Our switch lever needs a grip for one hand, 6,000 a year.

The lever ends in a flat steel tang, 12 mm wide and 4 mm thick, that sticks out 22 mm from a 15 mm wide shoulder. A 5 mm hole goes through the tang's flat faces, 16 mm from the shoulder. The hand's force should act at that hole, since the lever's length was worked out to there.

The lever swings through 164°. At both ends the hole stands 51 mm in front of the cabinet's panel, and fingers must fit behind the grip. Keep everything within 35 mm of the hole, or the sweep leaves the height we are allowed.

Normal closing takes about 80 N, a neglected switch perhaps 220 N, and someone may heave with 300 N across the lever, in line with the tang's width. The grip must never come off or turn. It is indoors, handled a few times a year.

The hand pulls from changing directions over 164°, so the grip is a ball, which feels the same from all of them. It is 32 mm in diameter and centred on the tang's hole, where the force should act. That leaves 51 - 16 = 35 mm for fingers at the panel. The outer end has a small flat.

A slot, 4.2 x 12.2 mm at its bottom, takes the tang with at least 0.1 mm of epoxy all round. The epoxy also fills the 5 mm hole and forms a key, so the knob can't pull off even if the bond to the steel lets go. The flat tang stops it turning. At 300 N the tang's edge presses with 300/(4 × 21) = 3.6 MPa on average.

The ball is up to 14 mm thick beside the slot. A thermoplastic would sink there as it cooled; phenolic cures in the mould and keeps its shape. It is compression moulded and parted at the equator. A blade in the lower half forms the slot, with 0.5° of draft to let it out.

The model, in build123d:

```python
"""Knob."""

from build123d import *

LEVER_T = 2
TANG_W = 12
TANG_X = 182
KNOB_X, KNOB_D, KNOB_FLAT, KNOB_SEAM = 176, 32, 14.5, 0.3
GLUE_GAP = 0.1


def knob_slot():
    """Takes the lever's tang."""
    with BuildPart() as slot:
        with BuildSketch(Plane.XY.offset(TANG_X - KNOB_X + GLUE_GAP)):
            Rectangle(2 * (LEVER_T + GLUE_GAP), TANG_W + 2 * GLUE_GAP)
        extrude(amount=-KNOB_D, taper=-0.5)
    return slot.part


with BuildPart() as knob:
    Sphere(KNOB_D / 2)
    split(bisect_by=Plane.XY.offset(KNOB_FLAT), keep=Keep.BOTTOM)
    Torus(KNOB_D / 2 - KNOB_SEAM / 3, KNOB_SEAM)
    add(knob_slot(), mode=Mode.SUBTRACT)

result = knob.part
```
